- Closes the battery bay under a garden robot, and carries the pack: 98 × 24 mm at its foot, 0.37 kg.
- Datum: centre of the bay's mouth, z = 0 on its downward face.
- The mouth opens 131 × 27 mm, with a collar 2.5 mm wide round it.
- Six bosses, 7.4 mm across and cored for 3.5 mm thread-forming screws, end at z = 0: x −48, 0 and 48, y ±22. The screw heads are 2.9 mm high.
- A foam gasket, 3 mm thick and 138 × 34 mm outside, lies between; it seals when squeezed to 2 mm.
- A moving guard below rises to z = −9.5.
- Hose water from all sides; opened with a screwdriver.
- Yearly need: 20,000.

The door has to squeeze soft foam evenly and stay thin, because the guard passes close below. It is a flat ABS moulding, 142 × 54 mm and 3.2 mm thick, with 18 mm corners and drafted edges.

Six round standoffs, 7 mm across and 2 mm high, meet the bosses. They set the foam's squeeze at one third however hard the screws are driven, and they keep the screws from bending the plate. Their inner edges lie 18.5 mm from the centreline and the gasket ends at 17, so the two do not touch.

Below the mouth I use 2 mm of gap, 3.2 of plate and 2.9 of screw head: 8.1 of the 9.5 mm. The holes are 3.9 mm for free passage. The inner face is flat, so the pack stands directly on it.

The model, in CadQuery:

```python
"""Battery door. z = 0 is the face under the gasket, on which the pack stands, 2 below the face of the bay's mouth; the mouth's centre lies at x = 0, y = -224."""

import cadquery as cq

CLEAR = 3.9
FOAM_GAP = 2
BATTERY_Y = -224
DOOR, DOOR_T, DOOR_SCREWS = (142, 54, 18), 3.2, [(x, BATTERY_Y + s * 22) for x in (-48, 0, 48) for s in (1, -1)]

width, height, radius = DOOR
outline = cq.Sketch().rect(width, height).vertices().fillet(radius)

door = (
    cq.Workplane(cq.Plane(origin=(0, BATTERY_Y, 0), xDir=(1, 0, 0), normal=(0, 0, -1)))
    .placeSketch(outline)
    .extrude(DOOR_T, taper=3)
)
bosses = (
    cq.Workplane("XY", origin=(0, 0, -1))
    .pushPoints(DOOR_SCREWS)
    .circle(7 / 2)
    .extrude(FOAM_GAP + 1)
)
door = (
    door.union(bosses)
    .copyWorkplane(cq.Workplane("XY", origin=(0, 0, FOAM_GAP)))
    .pushPoints(DOOR_SCREWS)
    .hole(CLEAR)
)

result = door
```
